Design a protective cover for the steel jaws of a clamp. Each clamp has two, so we need 40,000 a year.

Each jaw ends in a steel face 34 mm long, 21 mm wide and 6 mm thick. From 26 mm behind its tip the sides step in, reaching 19.5 mm wide at 27.7 mm. A V-groove for round work, 4 mm wide and 2 mm deep, runs along the middle of the face from end to end. The neck that carries the face is up to 17 mm wide and starts directly behind it. The face's tip is free, so the cover can go on from there.

It must not mark paint or soft timber under 1.96 kN spread over the face. It has to stay on when the clamp is carried about, and come off by hand before welding. Whatever thickness you put on the working side is lost twice from the clamp's opening. The clamp hangs in a 30 mm rack slot.

Under the full load the face presses on the cover with about 3.6 MPa, which HDPE bears easily. It is also soft enough to spare paint, and springy enough for a snap. The cover is injection moulded along the way it slides on, with 0.5 degrees of draft.

The working wall is 2.7 mm, so a pair costs 5.4 mm of opening. The outside is 26 mm wide, inside the rack's 30.

Lips behind the face leave an 18 mm slot for the neck. Two barbs snap in behind the face's step, with crests 20.2 mm apart, so each must spring 0.4 mm to pass the 21 mm width. They slope at 12 degrees on the way on and 24 on the way off: easy to fit, firmer to pull.

The barbs would be trapped in a closed pocket. The front is therefore open below the end wall, where the steel that forms them comes in.

The model, in FreeCAD:

```python
"""Cap."""

import FreeCAD as App
import Part
from FreeCAD import Vector
from math import cos, radians, sin, tan

PAD_W = 21
PAD_T = 6
NOSE_W, WELD_LEG = 13, 2  # the welded neck behind the face, and the fillet weld along each side of it
STEP_AT = 26
CAP_L, CAP_WALL, CAP_R, CAP_RAKE = 32.5, 3, 0.8, 6
CAP_W, CAP_PLAY, CAP_DRAFT, POCKET_H = 26, 0.3, 0.5, 3.5
CAP_SLOT = NOSE_W + 2 * (WELD_LEG + 0.5)  # the lips pass outside the welds
BARB_CREST, BARB_GRIP, BARB_H = STEP_AT + 1.2, 0.4, 2  # on over 12 degrees, off over 24
BARB = [(x, PAD_W / 2 + y) for x, y in ((BARB_CREST - 2, 0.5), (BARB_CREST, -BARB_GRIP), (BARB_CREST + 1, -BARB_GRIP), (CAP_L, 0.5))]


def rectangle(x, z, width, height):
    """A rectangle across the cap, centred on y = 0 and z."""
    y, h = width / 2, height / 2
    corners = [Vector(x, -y, z - h), Vector(x, y, z - h), Vector(x, y, z + h), Vector(x, -y, z + h)]
    return Part.makePolygon(corners + corners[:1])


def rounded_rectangle(x, z, width, height, radius):
    """A rectangle across the cap with rounded corners."""
    y, h = width / 2 - radius, height / 2 - radius
    arcs = []
    for start, cy, cz in ((0, y, h), (90, -y, h), (180, -y, -h), (270, y, -h)):
        points = [
            Vector(x, cy + radius * cos(radians(a)), z + cz + radius * sin(radians(a)))
            for a in (start, start + 45, start + 90)
        ]
        arcs.append(Part.Arc(*points))
    edges = []
    for arc, following in zip(arcs, arcs[1:] + arcs[:1]):
        edges.append(arc.toShape())
        edges.append(Part.LineSegment(arc.EndPoint, following.StartPoint).toShape())
    return Part.Wire(edges)


def cap_block():
    """The cap's outside."""
    length, height = CAP_L + CAP_WALL, PAD_T + 2 * CAP_WALL
    inset = length * tan(radians(CAP_DRAFT))
    back = rounded_rectangle(CAP_L, -PAD_T / 2, CAP_W, height, CAP_R)
    front = rounded_rectangle(CAP_L - length, -PAD_T / 2, CAP_W - 2 * inset, height - 2 * inset, CAP_R - inset)
    block = Part.makeLoft([back, front], True, True)
    profile = Part.makePolygon([
        Vector(-CAP_WALL, -CAP_W, CAP_WALL),
        Vector(-CAP_WALL + height * tan(radians(CAP_RAKE)), -CAP_W, CAP_WALL - height),
        Vector(-2 * CAP_WALL, -CAP_W, CAP_WALL - height),
        Vector(-2 * CAP_WALL, -CAP_W, CAP_WALL),
        Vector(-CAP_WALL, -CAP_W, CAP_WALL),
    ])
    rake = Part.Face(profile).extrude(Vector(0, 2 * CAP_W, 0))
    return block.cut(rake)


def flared(x, top, width, height, length):
    """A rectangular room from x along the cap, which widens by the draft on every side."""
    flare = 2 * abs(length) * tan(radians(CAP_DRAFT))
    z = top - height / 2
    return Part.makeLoft(
        [rectangle(x, z, width, height), rectangle(x + length, z, width + flare, height + flare)],
        True,
        True,
    )


def cap_pocket():
    """The room over the barbs, which ends at the cap's front wall."""
    return flared(0, 0, PAD_W + CAP_PLAY, POCKET_H, CAP_L)


cap = cap_block().cut(cap_pocket())
for length in (-CAP_L, CAP_L):  # open to the front, where the steel that forms the barbs comes in
    cap = cap.cut(flared(BARB_CREST, -POCKET_H, PAD_W + CAP_PLAY, PAD_T - POCKET_H, length))
    # the slot starts halfway down the opening above it
    cap = cap.cut(flared(BARB_CREST, -(POCKET_H + PAD_T) / 2, CAP_SLOT, PAD_T + CAP_WALL, length))

outline = Part.makePolygon([Vector(x, y, BARB_H - PAD_T) for x, y in BARB + BARB[:1]])
barb = Part.Face(outline).extrude(Vector(0, 0, -BARB_H - CAP_WALL / 2))
cap = cap.fuse(barb).fuse(barb.mirror(Vector(0, 0, 0), Vector(0, 1, 0)))

result = cap.removeSplitter()
Part.show(result)
```
